- Sliding upright of a hand hold that lifts a loaded circuit board out of a server. Two hand holds share about 40 kg.
- Datum: top face of a fixed post, on its axis.
- Post: 22 x 14 mm outside, with an 8.4 mm square bore 213 mm deep. One 22 mm face has an upright slot 3.3 mm wide, its end centres 64.15 and 92.85 mm below the top.
- A 3 x 10 mm spring pin is pressed into the stem and runs in that slot.
- Grip bar: sits 6 mm above the post's top when parked, on two M3 screws 30 mm apart. Its underside is hollow, 11 mm wide.
- Motion: 29 mm up by hand; parked, it rests on the post.
- Load: 200 N upward at the bar.
- Two per server, 6,000 a year.

The bore is square, so a stem cut from 8 mm plate fits it as it comes: the plate's thickness gives one pair of faces and the laser the other. It has 0.2 mm of play on each side. I choose aluminium 6061-T6, anodised so that it slides without galling.

The shape is a T. The head is 40 mm wide and 6 mm high; it rests on the post when parked, fits inside the hollow bar, and takes the two M3 threads. The shank is 120 mm long, so with the stem raised 29 mm there is still 91 mm in the bore and the bar stays steady.

The pin hole is 93 mm below the head. The pin then meets the bottom of its slot as the head lands, and the top of the slot after 29 mm. At that hole the section is 8 x (8 - 3) = 40 mm², so 200 N gives only 5 MPa. The size follows the bore, not the strength.

The part in CadQuery (millimetres):

```python
"""Stem. The underside of its head is z = 0."""

import cadquery as cq

POST_TOP = 236
STEM = 8
STEM_L = 120
STEM_HEAD = 9
STEM_PIN_Z = 143
BAR_SCREW = 15

head = (
    cq.Workplane("XY")
    .box(2 * BAR_SCREW + 10, STEM, STEM_HEAD - 3, centered=(True, True, False))
    .pushPoints([(-BAR_SCREW, 0), (BAR_SCREW, 0)])
    .circle(1.5)
    .cutThruAll()
)

pin_hole = (
    cq.Workplane("XZ")
    .center(0, STEM_PIN_Z - POST_TOP)
    .circle(1.5)
    .extrude(STEM, both=True)
)

stem = (
    cq.Workplane("XY", origin=(0, 0, -STEM_L))
    .box(STEM, STEM, STEM_L, centered=(True, True, False))
    .union(head)
    .cut(pin_hole)
)

result = stem
```
